The flux station of a soldering machine sits on a flat steel plate, 45 mm above the table. Two identical supports, running left to right under it, hold it there. Fitters must be able to shift the plate sideways to line it up with the work, and fix it again from above.

From the support's middle, along its length:

- M8 threads in the 15 mm table at 95 either way;
- M5 plate screws at 71.5 left and 38.5 right;
- free space on the table as far as 161 left and 131 right.

The station weighs about 8 kg and its air cylinder pushes 100 N. Flux drips on everything. That makes 60 supports a year.

Sideways adjustment calls for a slot, and 45 mm is a standard profile height. A length of 45 x 45 slotted 6063 profile therefore does the job with a saw, a drill and a counterbore. The plate's M5 screws go into nuts that slide in its upper 10 mm slot. Anodising stands up to the flux, and the load is far below what the section carries.

It is 235 long, which leaves 22.5 mm beyond each table screw and stays inside the free space.

The M8 heads are 13 across and can't pass the slot. A 13.5 mm bore opens the slot's 3 mm lips at each place, and the head sits on the slot's floor, 14.5 below the top. That floor is only 12.4 wide, so with a bore through the lips alone the head would catch the sloping flanks 0.3 above it. The 13.5 bore therefore runs on down to the floor, 14.5 deep, and is finished with a flat counterbore. From there a 9 mm hole runs down, and an M8 x 45 screw uses nearly the full thickness of the table.

One thing for the fitters: the sunk heads block the slot, so the nuts go in first.

The model, in CadQuery:

```python
"""Flux rail, drawn along z from its middle, with its upper slot on +y."""

import cadquery as cq

BAR, SLOT, LIP, CORE = 45, 10, 3, 8
BENCH_L = 235
BENCH_HOLES = 190
M8_CLEAR = 9


def slotted(length):
    """The 45 x 45 slotted profile, with a core for M8."""
    half = [(SLOT / 2, BAR / 2), (SLOT / 2, BAR / 2 - LIP), (12, BAR / 2 - LIP), (12, 13.8), (6.2, CORE)]
    bar = cq.Workplane("XY").box(BAR, BAR, length).edges("|Z").fillet(2)
    core = cq.Workplane("XY").circle(3.4).extrude(length / 2, both=True)
    slot = (
        cq.Workplane("XY")
        .polyline(half[::-1] + [(-x, y) for x, y in half])
        .close()
        .extrude(length / 2, both=True)
    )
    corners = (
        cq.Workplane("XY")
        .rarray(34.5, 34.5, 2, 2)
        .rect(6.5, 6.5)
        .extrude(length / 2, both=True)
        .edges("|Z")
        .fillet(1)
    )
    bar = bar.cut(core).cut(corners)
    for angle in (0, 90, 180, 270):
        bar = bar.cut(slot.rotate((0, 0, 0), (0, 0, 1), angle))
    return bar


def bolt_ways(rail, pitch):
    """For M8 cap screws whose heads sit on the floor of a slot; the flat 13.5 bore runs down to it, as the flanks would catch the heads."""
    return (
        rail.copyWorkplane(cq.Workplane("ZX", origin=(0, BAR / 2, 0)))
        .pushPoints([(-pitch / 2, 0), (pitch / 2, 0)])
        .cboreHole(M8_CLEAR, 13.5, BAR / 2 - CORE)
    )


result = bolt_ways(slotted(BENCH_L), BENCH_HOLES)
```
